Test socket body: holds spring contacts under a 100-lead chip and a latching lid. Datum: chip centre on the board face; y rearward, z up; mm.
- Contacts: 0.3 thick, 0.65 pitch; 30 at each y ±8.8, 20 at each x ±11.8. Foot bars at z 3 reach 7.7 outward (y) or inward (x). Barbed shanks, 0.94 wide, alternate at y ±7.4/±9.4 and x ±11.2/±9.2. Guide tips sideways.
- Lead feet at z 7, banks 19.15 and 12.65 long; pressing rims 19.1 and 12.6 follow.
- Hinge shaft Ø1.6 at y 21, z 7.85 (the shut lid's underside); lid knuckles 4.4 wide at x ±10.6. Lid stops at 103°, pressing 450 N 4.8 to 6.1 from the shaft.
- Hook 16.8 wide pulls up 21 N at z 2.6, y −20.1 to −18.9.
- Lid spring's Ø0.4 leg: x −3.1, z 6.7, from the hinge forward to y 17.2.
- Four M2 screws, 29 × 26.
- −60 to +150 °C; 5,000 yearly.

Slots at 0.65 mm pitch, a hot oven and 5,000 pieces point to injection moulding in PPS with 40% glass. Ground blades in the tool form 0.35 mm slots, leaving 0.3 mm ribs. Beside the tips the ribs rise into a comb that keeps the contacts upright. Holes 0.84 mm long grip the 0.94 mm barbs.

Four corner posts guide both leads and rims. They stand 19.3 and 12.8 mm apart at lead height, so the leads have 0.15 mm of play and the rims 0.2 mm. Their tops taper at 18° to gather the chip.

The top face is at 7.4 mm, 0.45 mm under the hinge axis, so the lid can be pushed past its latching point. The front ledge has a sloped top that pushes the hook aside. At the rear, lands sloping down from the hinge take the 450 N as pressure. Thick rims are cored from below, and screw recesses open to the sides.

The model, in build123d:

```python
"""Base."""

from math import radians, tan
from build123d import *

DRAFT = 0.6
CORNER_R = 0.5
PITCH, LONG_BANK, SHORT_BANK = 0.65, 30, 20
TIP_X, TIP_Y, TIP_Z = 11.8, 8.8, 7
NEST_X, NEST_Y = 9.61, 6.36  # feet of the posts; at the tips they stand 19.3 and 12.8 apart, for leads up to 0.4 wide
POST = [(NEST_X, 7.25), (10.25, 7.25), (10.25, NEST_Y), (12.3, NEST_Y), (12.3, 9.7), (NEST_X, 9.7)]
POST_Z, POST_LEAD_H, POST_LEAD_ANGLE = 8.3, 1.7, 18  # the lead-in gathers 0.55 on each side
LONG_ROWS, SHORT_ROWS = (7.4, 9.4), (11.2, 9.2)  # from the middle
SCREW_D, SCREW_X, SCREW_Y = 2.2, 29, 26
RECESS_W, RECESS_Z = 5, 4.4
FOOT_FROM, FOOT_TO = -1.25, 7.7
FOOT_Z = 3
SHANK_W = 0.8
BARB = 0.07
SLOT_W, SLOT_PLAY, SHANK_PLAY, SLOT_LEAD = 0.35, 0.05, 0.02, 0.05  # formed by ground blades, to 0.01 in width
COMB_FROM, COMB_TO, COMB_Z, RIB_Z = -2.2, -0.8, 5.9, 3.5  # they stand 0.5 out of thick resin, so they fill
BORE_D = 1.75
WIDTH, BASE_H, BASE_FRONT, BASE_REAR = 34, 7.4, -20.5, 18.8
FLOOR_Z = 3.7
LONG_BAY, SHORT_BAY, WINDOW = (21.4, 33.6), (28.6, 14), (5, 12.2)
RELIEF, RELIEF_H = (24.4, 33), 0.6
BASE_CORES = [(13.9, -18, 3, 2.2, 5.5), (14.3, -8.6, 2.4, 1.6, 5.5), (14.3, 8.6, 2.4, 1.6, 5.5),
              (15, 0, 1.5, 12, 4.4), (3.1, 19.8, 4.6, 3.2, 2.2)]  # x, y, width, length, depth
MARK_D, MARK_H, MARK_AT = 2.4, 0.3, (-13.9, -18)  # the dot at the corner of pin 1
PAD_D, PAD_H, PAD_GRID = 1.8, 0.1, (29.4, 17.4)  # ejector pads
CATCH_W, CATCH_WALL, CATCH_TIP = 20.2, -18.3, -20.1
LEDGE_Z, CATCH_LAND, CATCH_ANGLE = 2.6, 0.2, 32
OVERTRAVEL = 0.45  # between the level lid and the base, so that the hook always gets under its ledge
HINGE_Y, HINGE_Z, HINGE_W = 21, BASE_H + OVERTRAVEL, 31
KNUCKLE_R, INNER_R, BARREL_FROM = 2.2, 1.7, 5.9
KNUCKLE_FROM, KNUCKLE_TO, SIDE_PLAY = 8.4, 12.8, 0.1  # the lid's part of each barrel
KNUCKLE_X, KNUCKLE_W = (KNUCKLE_FROM + KNUCKLE_TO) / 2, KNUCKLE_TO - KNUCKLE_FROM
SHELF_Z, STOP_Y, KNUCKLE_ROOM = 4, 25, 0.4
OPEN = 103  # degrees
LID_REAR = 17.6
NOTCH_W = 7.5
EDGE_R = 0.2
WIRE_D, COIL_R, COIL_PITCH, COILS = 0.4, 1.15, 0.43, 14
LEG_GROOVE_W = 1
WRAP = COILS * 360 + 180 - OPEN
COIL_L = COIL_PITCH * WRAP / 360
SIDES = (-1, 1)
INNER_TAIL, MIDDLE_TAIL, FAR_TAIL = LONG_ROWS[0] - TIP_Y, LONG_ROWS[1] - TIP_Y, TIP_X - SHORT_ROWS[1]
BANKS = [(Rot(Z=turn) * place, count, tails) for turn in (0, 180) for place, count, tails in (
    (Pos(0, TIP_Y) * Rot(Z=90), LONG_BANK, (MIDDLE_TAIL, INNER_TAIL)), (Pos(TIP_X, 0) * Rot(Z=180), SHORT_BANK, (FAR_TAIL, MIDDLE_TAIL)))]


def row(bank, count):
    """Places at the pitch, centred on a bank."""
    return [bank * Pos(0, (i - (count - 1) / 2) * PITCH) for i in range(count)]


def stations(tail):
    """Places of the contacts with this tail."""
    return [place for bank, count, tails in BANKS for i, place in enumerate(row(bank, count)) if tails[i % 2] == tail]


def foot_from(tail):
    """Where the foot bar begins: under the nose, or over a tail that lies beyond it."""
    return min(FOOT_FROM, tail - SHANK_W / 2 - BARB)


def strip(width, y0, y1, x=0, mode=Mode.ADD):
    """Sketches a rectangle from y0 to y1, in the middle or as a pair at +-x."""
    with Locations(*{(s * x, (y0 + y1) / 2) for s in SIDES}):
        Rectangle(width, y1 - y0, mode=mode)


def bores(*centres):
    """Cuts shaft bores along x."""
    with Locations(*[(0, *centre) for centre in centres]):
        Cylinder(BORE_D / 2, 2 * WIDTH, rotation=(0, 90, 0), mode=Mode.SUBTRACT)


def nearest(point):
    """The corner of the open sketch that lies nearest to a point."""
    return vertices().sort_by_distance((*point, 0))[0]


def under_catch():
    """The room for the hook under the ledge."""
    with BuildPart() as room:
        with BuildSketch():
            strip(CATCH_W, BASE_FRONT - 1, CATCH_WALL)
        extrude(amount=LEDGE_Z, taper=DRAFT)
    return room.part


def base_rib():
    """The rib between two contacts; its top edges lead them in."""
    end = FOOT_TO + SLOT_PLAY
    with BuildPart() as rib:
        with BuildSketch(Plane.XZ):
            Polygon((COMB_FROM, FOOT_Z), (end, FOOT_Z), (end, RIB_Z), (COMB_TO + SLOT_LEAD, RIB_Z),
                    (COMB_TO, COMB_Z), (COMB_FROM, COMB_Z), align=None)
        extrude(amount=(PITCH - SLOT_W) / 2, both=True)
        chamfer(edges().filter_by(Axis.X).filter_by_position(Axis.Z, RIB_Z - SLOT_LEAD, TIP_Z), SLOT_LEAD)
    return rib.part


def base_hinge():
    """The shelf behind the base, with four knuckles and the lands that stop the open lid."""
    slope, lean = tan(radians(OPEN / 2)), HINGE_Z * tan(radians(DRAFT))
    with BuildPart() as hinge:
        with BuildSketch(Plane.YZ):
            with Locations((HINGE_Y, HINGE_Z)):
                Circle(KNUCKLE_R)
            Polygon((LID_REAR, 0), (STOP_Y, 0), (STOP_Y, HINGE_Z - (STOP_Y - HINGE_Y) * slope), (HINGE_Y, HINGE_Z),
                    (HINGE_Y, BASE_H), (LID_REAR, BASE_H), align=None)
            fillet(nearest((BASE_REAR, BASE_H)), 2 * CORNER_R)
        extrude(amount=HINGE_W / 2, both=True)
        # The back of each knuckle runs down to the land
        with BuildSketch():
            strip(HINGE_W, HINGE_Y, HINGE_Y + KNUCKLE_R + lean)
        extrude(amount=HINGE_Z, taper=DRAFT)
        with BuildSketch():
            strip(HINGE_W, 0, STOP_Y)
            strip(2 * BARREL_FROM, HINGE_Y + KNUCKLE_R, WIDTH, mode=Mode.SUBTRACT)
        extrude(amount=2 * BASE_H, taper=DRAFT, mode=Mode.INTERSECT)
        # Gaps for the lid's knuckles and between the barrels
        with BuildSketch(Plane.XY.offset(SHELF_Z)):
            strip(KNUCKLE_W + 2 * SIDE_PLAY, 0, WIDTH, KNUCKLE_X)
            strip(2 * BARREL_FROM, 0, WIDTH)
        extrude(amount=BASE_H, taper=-DRAFT, mode=Mode.SUBTRACT)
        # The inner knuckles run on, slimmer, as far as the spring
        with BuildSketch(Plane.YZ), Locations((HINGE_Y, HINGE_Z)):
            Circle(INNER_R)
            Trapezoid(2 * (INNER_R + lean), HINGE_Z, 90 - DRAFT, align=(Align.CENTER, Align.MAX))
        extrude(amount=BARREL_FROM + EDGE_R, both=True)
        with BuildSketch(Plane.XY.offset(SHELF_Z)):
            strip(NOTCH_W, 0, WIDTH)
        extrude(amount=BASE_H, taper=-DRAFT, mode=Mode.SUBTRACT)
    return hinge.part


with BuildPart() as base:
    with BuildSketch():
        strip(WIDTH, BASE_FRONT, BASE_REAR)
        fillet(vertices(), CORNER_R)
    extrude(amount=BASE_H, taper=DRAFT)
    # The rear wall leaves room for the lid's knuckles
    with BuildSketch(Plane.XY.offset(SHELF_Z)):
        strip(KNUCKLE_W + 2 * KNUCKLE_ROOM, HINGE_Y - KNUCKLE_R - KNUCKLE_ROOM, WIDTH, KNUCKLE_X)
    extrude(amount=BASE_H, taper=-DRAFT, mode=Mode.SUBTRACT)
    add(base_hinge())
    # Latch recess, drafted both ways from the ledge. The catch follows the latch's draft, so the hook bears across its width
    add(under_catch(), mode=Mode.SUBTRACT)
    extrude(under_catch().faces().sort_by(Axis.Z)[-1], BASE_H, taper=-DRAFT, mode=Mode.SUBTRACT)
    with BuildSketch(Plane.YZ), Locations((CATCH_TIP, LEDGE_Z)):
        reach = CATCH_WALL + EDGE_R - CATCH_TIP
        Polygon((0, 0), (reach, 0), (reach, CATCH_LAND + reach / tan(radians(CATCH_ANGLE))), (0, CATCH_LAND), align=None)
    mirror(extrude(amount=LONG_BAY[0] / 2, taper=-DRAFT), about=Plane.YZ)
    # Contact bays and screw recesses
    with BuildSketch(Plane.XY.offset(FLOOR_Z)):
        RectangleRounded(*LONG_BAY, CORNER_R)
        Rectangle(2 * (TIP_X - FOOT_FROM + SLOT_PLAY), SHORT_BANK * PITCH)
    with BuildSketch(Plane.XY.offset(COMB_Z)):
        RectangleRounded(*SHORT_BAY, CORNER_R)
    with BuildSketch(Plane.XY.offset(RECESS_Z)):
        with GridLocations(SCREW_X + RECESS_W, SCREW_Y, 2, 2):
            SlotCenterToCenter(RECESS_W, RECESS_W)
    extrude(amount=BASE_H, taper=-DRAFT, mode=Mode.SUBTRACT)
    with BuildSketch():
        Rectangle(*WINDOW)
        with GridLocations(SCREW_X, SCREW_Y, 2, 2):
            Circle(SCREW_D / 2)
    extrude(amount=BASE_H, taper=-DRAFT, mode=Mode.SUBTRACT)
    # A trough for the foot bars of each bank
    with BuildSketch(Plane.XY.offset(FOOT_Z)):
        for bank, count, tails in BANKS:
            start = foot_from(min(tails))
            with Locations(bank * Pos((start + FOOT_TO) / 2, 0)):
                Rectangle(FOOT_TO - start + 2 * SLOT_PLAY, count * PITCH)
    extrude(amount=FLOOR_Z - FOOT_Z, mode=Mode.SUBTRACT)
    # The same faces of the corner posts guide the outermost leads and the ends of the pusher's rims
    with BuildPart():
        with BuildSketch(Plane.XY.offset(FOOT_Z)):
            Polygon(*POST, align=None)
        extrude(amount=POST_Z - FOOT_Z, taper=DRAFT)
        extrude(faces().sort_by(Axis.Z)[-1], POST_LEAD_H, taper=POST_LEAD_ANGLE)
        mirror(about=Plane.YZ)
        mirror(about=Plane.XZ)
    # Relief round the tails, and cores under the thick rims
    with BuildSketch():
        RectangleRounded(*RELIEF, 2)
    extrude(amount=RELIEF_H, taper=DRAFT, mode=Mode.SUBTRACT)
    for x, y, width, length, depth in BASE_CORES:
        with BuildSketch(), Locations((-x, y), (x, y)):
            RectangleRounded(width, length, CORNER_R)
        extrude(amount=depth, taper=DRAFT, mode=Mode.SUBTRACT)
    with Locations((*MARK_AT, BASE_H)):
        Hole(MARK_D / 2, MARK_H)
    with Locations((0, 0, BASE_H)), GridLocations(*PAD_GRID, 2, 2):
        Hole(PAD_D / 2, PAD_H)
    # Seat of the torsion spring's leg
    with BuildSketch(Plane.XY.offset(HINGE_Z - COIL_R - WIRE_D / 2)), Locations((-COIL_L / 2, 0)):
        strip(LEG_GROOVE_W, LONG_BAY[1] / 2, BASE_REAR)
    extrude(amount=BASE_H, mode=Mode.SUBTRACT)
    bores((HINGE_Y, HINGE_Z))
    # Ribs keep the contacts apart and upright; in the long banks a block behind every other contact joins them in pairs
    rib = base_rib()
    with Locations(*[place for bank, count, _ in BANKS for place in row(bank, count - 1)]):
        add(rib)
    with Locations(*[place * Pos(COMB_FROM, 0, FOOT_Z) for place in stations(MIDDLE_TAIL)]):
        Box(FOOT_FROM - SLOT_PLAY - COMB_FROM, PITCH, COMB_Z - FOOT_Z, align=(Align.MIN, Align.CENTER, Align.MIN))
    # A hole for each shank
    with BuildSketch():
        with Locations(*[place * Pos(tail, 0) for tail in (INNER_TAIL, MIDDLE_TAIL, FAR_TAIL) for place in stations(tail)]):
            Rectangle(SHANK_W + 2 * SHANK_PLAY, SLOT_W)
    extrude(amount=FOOT_Z, mode=Mode.SUBTRACT)

result = base.part
```
